- One of two opposed jaws of an underwater gripper; 80 a year.
- It turns on a 5 mm pin, 14 mm from the gripper's axis, in a slot 14.4 mm wide, whose floor lies 13 mm behind the pin's centre.
- A pin on the axis drives both jaws. It travels 10 mm along the axis, from 5 mm behind the pivots (shut) to 5 mm ahead (open). The rod's tongue, 4 mm thick, fills the middle of the slot.
- On each side of the tongue that pin carries a bronze block, 8.4 × 7.6 mm and 5 thick, which drives one jaw.
- The motor pulls the rod with 1,000 N, and at 300 m depth the sea adds 340 N. Both jaws share this pull.
- Grip at least 80 N at the tips and take objects 75 mm across.
- Sea water with sand; knocks against steel and concrete.

Near the surface, half way through the swing, 500 N at 14 mm from the pivot makes a tip 69 mm ahead grip with 500 × 14/69 = 101 N, which is the least. With the jaws shut the lever leans by 19.7°, so the block presses square on its slot with 500/cos 19.7° = 531 N, 14.87 mm from the pivot, and the tip grips with 531 × 14.87/69 = 114 N. The drive swings each jaw by 39°, which opens the gripping edges to 86 mm.

The jaw is milled from 6061 plate to 14 mm thick, for the slot. Both levers must pass the rod's tongue, so the lever is cut back to a 4.8 mm layer on one face. Two identical jaws, one turned over, then lie either side of the tongue, and no left and right versions are needed.

The lever's slot is 9.9 × 7.7 mm, so the block can slide as the angle changes. At 300 m each jaw takes 670 N, or 711 N square to the leaning slot, which the block's flat spreads to about 34 MPa.

Only the hooked, toothed tips meet. Behind them the jaw is hollow, to close round a bar. Where the grip bends this hollow part most, it is about 7.5 mm deep and, with the tips shut on each other, sees roughly 35 MPa at 300 m. Hard anodising resists sand.

The part in OpenSCAD (millimetres):

```openscad
// Jaw. The lever is left on one side only, so that two like jaws cross beside the rod's tongue.
//
// The origin is on the pivot, in the middle of the thickness. With the jaw shut, x runs ahead to the tip
// and y away from the gripper's axis, which lies at y = -14.

$fn = 96;

STROKE = 10;
PIN_D = 5;
PIVOT_X = 14;
JAW_L = 69;
JAW_T = 14;
TONGUE_T = 4;
SIDE_PLAY = 0.2;
BLOCK_SIZE = [8.4, 7.6, 5];  // a bronze block spreads the drive pin's force over each lever's slot
BLOCK_R = 2;
LEVER_WALL = 3.3;
JAW_SWING = 2 * atan(STROKE / 2 / PIVOT_X);

function unit(v) = v / norm(v);
function polar(r, angle) = r * [cos(angle), sin(angle)];
function corner(v, r) = [v.x, v.y, r];

// The arc of radius r that rounds corner p between its neighbours a and b.
function rounded(a, p, b, r) =
    let (
        u = unit(a - p),
        v = unit(b - p),
        half = acos(u * v) / 2,
        centre = p + unit(u + v) * r / sin(half),
        from = p + u * r / tan(half) - centre,
        start = atan2(from.y, from.x),
        turn = sign(cross(v, u)) * (180 - 2 * half),
        steps = ceil(abs(turn))
    )
    [for (i = [0 : steps]) centre + polar(r, start + turn * i / steps)];

// A face from corners [x, y, radius].
module outline(corners) {
    n = len(corners);
    xy = [for (c = corners) [c.x, c.y]];
    polygon([
        for (i = [0 : n - 1])
            let (r = corners[i][2])
            each r > 0 ? rounded(xy[(i + n - 1) % n], xy[i], xy[(i + 1) % n], r) : [xy[i]]
    ]);
}

LEVER = unit([-STROKE / 2, -PIVOT_X]);
LEVER_L = 22;
BLOCK_AT = norm([PIVOT_X, STROKE / 2]);  // from the pivot, with the jaws shut or open; half way it is PIVOT_X
SLOT_SIZE = [BLOCK_SIZE[0] + BLOCK_AT - PIVOT_X + 0.6, BLOCK_SIZE[1] + 0.1];
LEVER_FLOOR = TONGUE_T / 2 + SIDE_PLAY;
BOSS_R = 5.2;
PIVOT_BORE = PIN_D + 0.1;
RELIEF_KNEE = [-BOSS_R * tan(JAW_SWING / 2), -BOSS_R];
RELIEF_EDGE = [RELIEF_KNEE + polar(16, 180 - JAW_SWING), RELIEF_KNEE, [10, -BOSS_R]];
BITE = 0.02 - PIVOT_X;
HOOK = [[JAW_L - 6, BITE], [51, -2.5]];  // only the tips meet; behind them the jaws are hollow, and close round a bar of 76

module jaw_face() {
    across = [-LEVER.y, LEVER.x] * (SLOT_SIZE[1] / 2 + LEVER_WALL);
    end = LEVER * LEVER_L;
    slope = unit(HOOK[1] - HOOK[0]);
    difference() {
        outline([
            [-5.5, 7, 6], [28, 10, 60], [54, 4, 40],
            [JAW_L, BITE + 3, 2], [JAW_L, BITE, 0],
            corner(HOOK[0], 0), corner(HOOK[1], 12), [34, 1, 40],
            corner(across + LEVER * 2, 2.5), corner(end + across, 4.8),
            corner(end - across, 4.8), corner(-across, 6)
        ]);
        for (d = [4, 9.5])
            translate(HOOK[0] + slope * d + [-slope.y, slope.x] * 1.5)
                circle(2.5);  // teeth
    }
}

module lever_slot() {
    translate(LEVER * (PIVOT_X + BLOCK_AT) / 2)
        rotate(atan2(LEVER.y, LEVER.x))
            offset(r = BLOCK_R) offset(delta = -BLOCK_R)
                square(SLOT_SIZE, center = true);
}

difference() {
    linear_extrude(JAW_T, center = true)
        jaw_face();
    translate([0, 0, LEVER_FLOOR - JAW_T])
        linear_extrude(JAW_T)
            polygon(concat(RELIEF_EDGE, [[10, -25], [-20, -25]]));
    linear_extrude(2 * JAW_T, center = true) {
        circle(d = PIVOT_BORE);
        lever_slot();
    }
}
```
